Design the rotating housing of a direct-drive drone motor. It joins magnets, shaft and propeller. Datum: the face on which the propeller's hub sits, on the rotor's axis.

- Magnet ring, 147.9 mm outside, bonded in, from 21 to 49 mm below the datum, with seven evenly spaced M2.5 threads at 25 mm below as a safeguard.
- Shaft with a 22.06 mm press seat. Its 28 mm head lies on top, 12 mm above the datum.
- Propeller hub with a 32 mm bore and four M5 screws at (±16, ±14) mm.
- Fixed windings reach up to 17 mm below the datum; a fixed shell begins 57 mm below.
- 35 N m peak torque, 530 N lift, 2,450 rpm.
- The windings need cooling air, and rain must drain out.
- 4,000 a year.

A thin cup with a thick centre would waste most of a solid bar, so it is forged as a cup in 6061-T6 and then turned. The magnet seat and the shaft's bore are cut in one chucking, since they set the air gap.

The centre carries the lift. A spigot just under 32 mm stands 12 mm above the hub's face. It centres the hub outside and grips the shaft inside, over 22 mm. The shaft's head bears on its top, so lift does not depend on the press fit. The boss below is 10.5 mm thick, enough for the M5 threads.

The crown only passes torque to the magnets and is 2.5 mm thick. It clears the windings by 6.5 mm. The skirt is 151 mm outside, with 1.5 mm of wall round the magnets, which stiffen it. Above them it thickens to 3 mm and forms the shoulder that locates the ring.

There, 14 slots of 22 x 6 mm let air and water out, with about 12 mm of metal between them. The skirt ends 3 mm above the fixed shell.

The part in CadQuery (millimetres):

```python
"""Motor bell. z points up along the rotor's axis; the brief's datum, the face under the propeller's hub, is at z = 109."""

import cadquery as cq

CLEAR = {2.5: 2.9, 3: 3.4, 4: 4.5, 5: 5.5, 6: 6.6, 8: 9}
LEAD_IN = 0.4
STATOR_Z = (62, 87)
RING_D = 148
SHAFT_SEAT = 22
BELL_D, BELL_Z, BELL_CEILING, BELL_BOSS, BELL_CROWN = 151, (55, 101), 98.5, 60, 109
SPIGOT_D, SPIGOT_TOP = 32, 121  # the bell grips the shaft over one diameter, and centres the hub
VENTS, VENT_SIZE, VENT_Z, BELL_SCREW_Z, BELL_SCREW = 14, (22, 6), 93, 84, (2.5, 4)
HUB_SCREWS = (16, 14)

RING_Z = (STATOR_Z[0] - 2, STATOR_Z[1] + 1)
SPIGOT_R = SPIGOT_D / 2 - 0.06  # the pressed shaft swells it by 0.04
BELL = [
    (RING_D / 2 + LEAD_IN, BELL_Z[0]),
    (BELL_D / 2, BELL_Z[0]),
    (BELL_D / 2, BELL_Z[1] - 2),
    (BELL_D / 2 - 2, BELL_Z[1]),
    (BELL_BOSS / 2 + 5, BELL_Z[1]),
    (BELL_BOSS / 2, BELL_CROWN),
    (SPIGOT_R, BELL_CROWN),
    (SPIGOT_R, SPIGOT_TOP - 0.5),
    (SPIGOT_R - 0.5, SPIGOT_TOP),
    (SHAFT_SEAT / 2 + 0.8, SPIGOT_TOP),
    (SHAFT_SEAT / 2, SPIGOT_TOP - 0.8),
    (SHAFT_SEAT / 2, BELL_CEILING),
    (RING_D / 2 - 1.5, BELL_CEILING),
    (RING_D / 2 - 1.5, RING_Z[1]),
    (RING_D / 2, RING_Z[1]),
    (RING_D / 2, BELL_Z[0] + LEAD_IN),
]

bell = cq.Workplane("XZ").polyline(BELL).close().revolve(360, (0, 0, 0), (0, 1, 0))

vent = cq.Workplane("YZ", origin=(RING_D / 2 - 6, 0, VENT_Z)).slot2D(*VENT_SIZE).extrude(12)
for k in range(VENTS):
    bell = bell.cut(vent.rotate((0, 0, 0), (0, 0, 1), k * 360 / VENTS))

hub_holes = (
    cq.Workplane("XY", origin=(0, 0, BELL_CROWN))
    .rarray(2 * HUB_SCREWS[0], 2 * HUB_SCREWS[1], 2, 2)
    .circle(5 / 2)
    .extrude(BELL_CEILING - BELL_CROWN)
)
bell = bell.cut(hub_holes)

# radial screw holes through the ring's wall, between the vents
screw_hole = (
    cq.Workplane("YZ", origin=(RING_D / 2 - 2, 0, BELL_SCREW_Z))
    .circle(CLEAR[BELL_SCREW[0]] / 2)
    .extrude(BELL_SCREW[1])
)
for k in range(0, VENTS, 2):
    bell = bell.cut(screw_hole.rotate((0, 0, 0), (0, 0, 1), (k + 0.5) * 360 / VENTS))

result = bell
```
